The middle of a fanless servo motor's frame holds the stator and sheds its heat. Distances are from the rear face.
- Length between the two end castings: 152 mm
- Stator: steel stack, 80.06 to 80.16 across, put in from the rear while this part is hot, on retaining compound that stays firm to 175 °C, and lying from 38 to 118. A lug at the bottom, 4 wide, reaches 40.8 from the axis.
- The stack must stay put at 9.2 Nm, though the hot body grows 0.08 mm more than the steel.
- End castings: at each end a spigot 82.94 across and 6 long, with a 1.5 mm O-ring
- Four M5 bolts run the full length on a 97 circle, at the corners, and clamp with 4.9 kN each.
- Heat: about 120 W in the winding, air at 40 °C
- Width: 105 mm at most
- Quantity: 1,500 a year

Long thin fins and four full-length bolt holes call for a constant section, so the body is a sawn 6063-T6 extrusion. It is a 92.5 mm tube with a flat on each side, 24 fins of 2 mm and four 10 mm corner ribs round the 5.5 mm bolt holes.

The bore is extruded at 78 mm and machined to 80 from the rear, to a depth of 118. The 1 mm step that remains stops the stack. Both ends are bored to 83 for the spigots, with a shallow lead-in for the O-rings.

The tightest stack strains the wall by 0.16 / 80. The steel gives way a little too, so the wall sees about 0.8 × 0.002 × 69,000 = 110 N/mm², and 135 where the lug's groove thins it to 5 mm.

The groove is 4.4 mm wide and reaches 41 mm from the axis. That is inside the 41.5 mm radius of the O-ring seats, so it doesn't cut them.

The 80 mm bore is H7, so the loosest stack is 80.06 − 80.03 = 0.03 mm tight when cold, and 0.08 − 0.03 = 0.05 mm loose when hot. The lug then stops it from turning, and the retaining compound keeps it from rocking in the groove's play and from sliding back.

The part in build123d (millimetres):

```python
"""Body."""

from math import cos, hypot, radians, sin
from build123d import *

FRAME = 92
FLANGE_T = 7
NECK_L = 30
PLATE_T = 7
BODY_L = 152
BODY_FRONT = -(FLANGE_T + NECK_L + PLATE_T)
BODY_BACK = BODY_FRONT - BODY_L
LEAD_IN = 0.5
REGISTER_D = 83
REGISTER_DEPTH = 7
CORNER_D = 108
TUBE_D = 92.5
FIN_T, FIN_FIRST, FIN_PITCH, FINS = 2, 12, 8, 3
RIB_W, RIB_R, ROOT_R = 10, 1, 0.6
LINE_AT, LINE_R = 4.8, 0.4  # a fine groove along each edge of the flats
EXTRUDED_BORE, STATOR_LEAD_IN = 78, 3
TIE_PCD = 97
TIE_HOLE = 5.5
STACK_FRONT = -78
STATOR_D = 80
LUG_W, LUG_H, LUG_PLAY = 4, 0.8, 0.2  # a lug in a broached groove of the body clocks the stack and keeps it from turning when hot


def polar(radius, angle):
    return radius * cos(radians(angle)), radius * sin(radians(angle))


TIE_POINTS = [polar(TIE_PCD / 2, 45 + 90 * k) for k in range(4)]


def half_section(points):
    """The half section of a round piece, from corners (r, z), or (r, z, radius) where they are rounded."""
    with BuildSketch(Plane.XZ) as section:
        Polygon(*[p[:2] for p in points], align=None)
        for r, z, radius in (p for p in points if len(p) == 3):
            fillet(section.vertices().sort_by_distance((r, z, 0))[0], radius)
    return section.sketch


def register(z, way):
    """Corners of the bore that takes a spigot, from its mouth at z inward; the O-ring enters at 27 degrees."""
    r = REGISTER_D / 2
    return [(r + LEAD_IN, z), (r, z + way * 2 * LEAD_IN), (r, z + way * REGISTER_DEPTH)]


def body_profile():
    """The extruded section: a round tube with a flat, six fins and a corner rib on each side."""
    with BuildSketch() as profile:
        Circle(TUBE_D / 2)
        Rectangle(FRAME, FRAME, mode=Mode.INTERSECT)
        places = [side * (FIN_FIRST + k * FIN_PITCH) for side in (-1, 1) for k in range(FINS)]
        with Locations([(0, y) for y in places]):
            SlotOverall(FRAME, FIN_T)
        with Locations([(x, 0) for x in places]):
            SlotOverall(FRAME, FIN_T, rotation=90)
        for angle in (45, 135):
            RectangleRounded(CORNER_D - LEAD_IN, RIB_W, RIB_R, rotation=angle)
        roots = [v for v in profile.vertices() if hypot(v.X, v.Y) < TUBE_D / 2 + 0.1 and min(abs(v.X), abs(v.Y)) > FIN_FIRST]
        fillet(roots, ROOT_R)
        Circle(EXTRUDED_BORE / 2, mode=Mode.SUBTRACT)
        with PolarLocations(FRAME / 2, 4), Locations((0, -LINE_AT), (0, LINE_AT)):
            Circle(LINE_R, mode=Mode.SUBTRACT)
        with Locations(TIE_POINTS):
            Circle(TIE_HOLE / 2, mode=Mode.SUBTRACT)
    return profile.sketch


STATOR_STOP = STACK_FRONT - BODY_BACK
BODY_SEAT = [*register(0, 1), (STATOR_D / 2, REGISTER_DEPTH + STATOR_LEAD_IN), (STATOR_D / 2, STATOR_STOP)]
LUG_GROOVE_W, LUG_GROOVE_R = LUG_W + 2 * LUG_PLAY, STATOR_D / 2 + LUG_H + LUG_PLAY

with BuildPart() as body:
    extrude(body_profile(), BODY_L)
    revolve(half_section([(0, 0), *BODY_SEAT, (0, STATOR_STOP)]), Axis.Z, mode=Mode.SUBTRACT)
    revolve(half_section([(0, BODY_L), *register(BODY_L, -1), (0, BODY_L - REGISTER_DEPTH)]), Axis.Z, mode=Mode.SUBTRACT)
    Box(LUG_GROOVE_W, LUG_GROOVE_R, BODY_L, align=(Align.CENTER, Align.MAX, Align.MIN), mode=Mode.SUBTRACT)

result = body.part
```
